- Heats the lower part of a crucible inside a vacuum furnace: 240 W from a supply of at most 55 V and 12 A.
- Datum: underside of the lowest of four insulating rings, z = 0, upward positive. The rings are 1 mm thick, 21 mm apart from underside to underside, and drilled 0.9 mm at radius 15.6 mm.
- Holes free for this heater: every 10° from -30° to 300°, except the two nearest each of three earthed rods at 45°, 165° and 285°. The rods are at radius 17.4 mm, with 1.8 mm spacers.
- Both ends are lap welded to 1 mm terminals, at -30° and 300°. The terminals come from below and lie against the wire on the crucible's side; the lap runs from z = -3.5, where the wire ends, to z = -0.5.
- Other live wire begins at z = 68.3, with its two ends running down at -40° and 310°. Earthed sheet lies at z = -6.5.
- Vacuum of 1e-10 mbar, wire near 1600 °C. 200 a year.

Tantalum stays solid and bendable at 1600 °C and has little vapour. Annealed 0.7 mm wire slides in the 0.9 mm holes. Twenty-eight runs up and down make 1.94 m. At about 0.73 µΩ·m when glowing, that is 3.7 ohm, so 240 W takes 8 A and 30 V, inside the supply's limits.

The wire hangs by its upper bends on the top ring. The lower bends start 0.5 mm under the lowest ring and reach z = -2.2. The 64.5 mm runs grow about 0.65 mm downward, and more than 3 mm still remains to the earthed sheet.

Neighbouring runs join in half rounds of 1.36 mm radius, nearly two wire diameters, so the wire bends over a pin without cracking. It is bent run by run as it is threaded through the rings, since a finished bend does not pass the holes. At each earthed rod a straight bridge spans the missing runs and passes 1.1 mm inside the spacers. Both tails run straight down to the terminals.

The model, in build123d:

```python
"""Main filament. 1.94 m of tantalum: 0.66 ohm cold, 3.7 ohm at 1590 C, 240 W at 8 A.
The underside of the lowest ring, z = 0 in the brief, is at z = 165.3 here."""

from math import radians, sin
from build123d import *

FLOOR_TOP_Z = 150
BASE_SHIELD_T, BASE_SHIELDS = 0.2, 4
RING_T = 1
TIE_ROD_ANGLES, END_PLAY = (45, 165, 285), 0.3  # play between each terminal's collar and the alumina tube under it
SHIELD_SPACER_L = 2
SHORT_SPACER_L = 6.5
LONG_SPACER_L = 20
BASE_TOP_Z = FLOOR_TOP_Z + BASE_SHIELDS * (SHIELD_SPACER_L + BASE_SHIELD_T)
BUSH_TOP_Z = BASE_TOP_Z + 1.2  # the terminals' alumina tubes end here, short of the heaters
RING_PITCH, FIRST_RING_Z = LONG_SPACER_L + RING_T, BASE_TOP_Z + SHORT_SPACER_L
MAIN_RING_ZS = [FIRST_RING_Z + n * RING_PITCH for n in range(4)]
FILAMENT_D = 0.7
FILAMENT_R = 15.6
RUN_STEP = 10
HAIRPIN_R = FILAMENT_R * sin(radians(RUN_STEP / 2))
LEAD_ANGLE = -45
RUN_ANGLES = [a for a in range(LEAD_ANGLE + RUN_STEP // 2, LEAD_ANGLE + 360, RUN_STEP) if all(abs(a - rod) > RUN_STEP for rod in TIE_ROD_ANGLES)]
TERMINAL_COLLAR_L = 1.5
TAIL_Z = BUSH_TOP_Z + END_PLAY + TERMINAL_COLLAR_L


def polar(r, angle, z=0):
    return Rot(0, 0, angle) * Pos(r, 0, z)


def point(place, x=0, y=0, z=0):
    return (place * Pos(x, y, z)).position


def filament_path(angles, ring_zs):
    """Runs up and down through the rings. It hangs on the top ring and grows downward."""
    top, bottom = ring_zs[-1] + RING_T, ring_zs[0] - 0.5
    with BuildLine() as path:
        start = point(polar(FILAMENT_R, angles[0], TAIL_Z))
        for n in range(len(angles) - 1):
            end, following = [point(polar(FILAMENT_R, a, bottom if n % 2 else top)) for a in angles[n:n + 2]]
            run = Line(start, end)
            if angles[n + 1] - angles[n] > RUN_STEP:  # a straight bridge passes inside the tie rod
                rise, across = run % 1 * HAIRPIN_R, (following - end).normalized() * HAIRPIN_R
                TangentArc(end, end + rise + across, tangent=rise)
                run = Line(end + rise + across, following + rise - across)
            TangentArc(run @ 1, following, tangent=run % 1)
            start = following
        Line(start, point(polar(FILAMENT_R, angles[-1], TAIL_Z)))
    return path.wire()


def main_filament_path():
    return filament_path(RUN_ANGLES[1:-1], MAIN_RING_ZS)


path = main_filament_path()
d = FILAMENT_D

with BuildPart() as piece:
    with BuildSketch(Plane(path @ 0, z_dir=path % 0)):
        Circle(d / 2)
    sweep(path=path)

result = piece.part
```
